- Turns the gripper of a robot arm: it sits on a small gearmotor's shaft and drives a larger gear.
- Datum: the motor's mounting face.
- Shaft 6 in diameter, 16 long, with a 2 mm cross hole at 6.3. A mounting plate covers the first 3.04.
- Gear: module 1, 50 teeth, 20° pressure angle, axis 35 away, teeth from 10 to 16.
- A sensor closes the space from 17 on.
- Torque up to 3.2 Nm both ways, at 25 rpm, greased.
- It must not work loose on the shaft, since nobody can reach it without opening the hand.
- Five a year.

A centre distance of 35 mm with 50 teeth of module 1 leaves 20 teeth for the pinion, 22 mm across the tips. The teeth carry 3.2 / 0.010 = 320 N. On the gear's 6 mm face that bends them with about 320 / (6 x 1 x 0.32) = 167 MPa, which plain C45 stands without hardening.

The teeth are 7.5 wide, from 9 to 16.5, and overlap the gear at both ends, so small errors in position cost no contact.

A 15 mm hub reaches back toward the motor and ends 0.46 clear of the mounting plate. It is smaller than the 17.5 mm root circle, so the hob runs out over it freely.

A 2 mm spring pin through hub and shaft drives the pinion. It shears at about 8.5 Nm, well above the load, and can't creep loose as a set screw might. Its hole lies in the plain hub, where the wall is 4.5 mm, and misses the teeth. The bore is reamed to 6.02, a sliding fit.

The part in FreeCAD (millimetres):

```python
"""Roll pinion. z = 0 is the hub's end, 3.5 out from the motor's mounting face; z runs away from the motor."""

import math
import FreeCAD as App
import Part
from FreeCAD import Vector

SLIP = 0.02  # added to the bore, so that the hub slides onto its shaft
PRESSURE_ANGLE, BACKLASH = 20, 0.1  # backlash times the module
PINION_TEETH = 20
PINION_PIN_D = 2
PINION_PIN_AT = 2.8


def polar(radius, angle):
    return Vector(radius * math.cos(math.radians(angle)), radius * math.sin(math.radians(angle)), 0)


def half_section(outside, inside, length, edge=0.5):
    """Half section of a turned sleeve, from its diameters; corners that lead a part in are chamfered."""
    r, bore = outside / 2, inside / 2
    points = [
        (r - edge, 0), (r, edge),
        (r, length - edge), (r - edge, length),
        (bore + edge, length), (bore, length - edge),
        (bore, edge), (bore + edge, 0),
    ]
    points.append(points[0])
    return Part.Face(Part.makePolygon([Vector(x, 0, z) for x, z in points]))


def gear_outline(module, teeth):
    """Involute teeth; one stands on +x."""
    pitch = module * teeth / 2
    base = pitch * math.cos(math.radians(PRESSURE_ANGLE))
    tip, root = pitch + module, pitch - 1.25 * module

    def involute(r):
        a = math.acos(min(base / r, 1))
        return math.tan(a) - a

    def half(r):
        return math.degrees((math.pi / 2 - BACKLASH) * module / 2 / pitch + involute(pitch) - involute(r))

    def flank(r, side, n):
        return polar(r, n * 360 / teeth + side * half(r))

    foot, edges = max(base, root), []
    for k in range(teeth):
        gap = [flank(foot, 1, k)]
        if root < foot:
            gap += [flank(root, 1, k), flank(root, -1, k + 1)]
        gap.append(flank(foot, -1, k + 1))
        edges.append(Part.Arc(flank(foot, -1, k), flank(pitch, -1, k), flank(tip, -1, k)).toShape())
        edges.append(Part.LineSegment(flank(tip, -1, k), flank(tip, 1, k)).toShape())
        edges.append(Part.Arc(flank(tip, 1, k), flank(pitch, 1, k), flank(foot, 1, k)).toShape())
        edges += [Part.LineSegment(p, q).toShape() for p, q in zip(gap, gap[1:])]
    return Part.Face(Part.Wire(edges))


hub = half_section(15, 6 + SLIP, 13, edge=0.3).revolve(Vector(0, 0, 0), Vector(0, 0, 1), 360)

gear = gear_outline(1, PINION_TEETH).extrude(Vector(0, 0, 7.5))
gear.translate(Vector(0, 0, 5.5))
gear = gear.cut(Part.makeCylinder(7, 9.5, Vector(0, 0, 4.5)))

pinion = hub.fuse(gear).removeSplitter()

# a spring pin, which shears at 8.5 N m, drives it
pin_hole = Part.makeCylinder(PINION_PIN_D / 2, 16, Vector(-8, 0, PINION_PIN_AT), Vector(1, 0, 0))
pinion = pinion.cut(pin_hole)

result = pinion
Part.show(result)
```
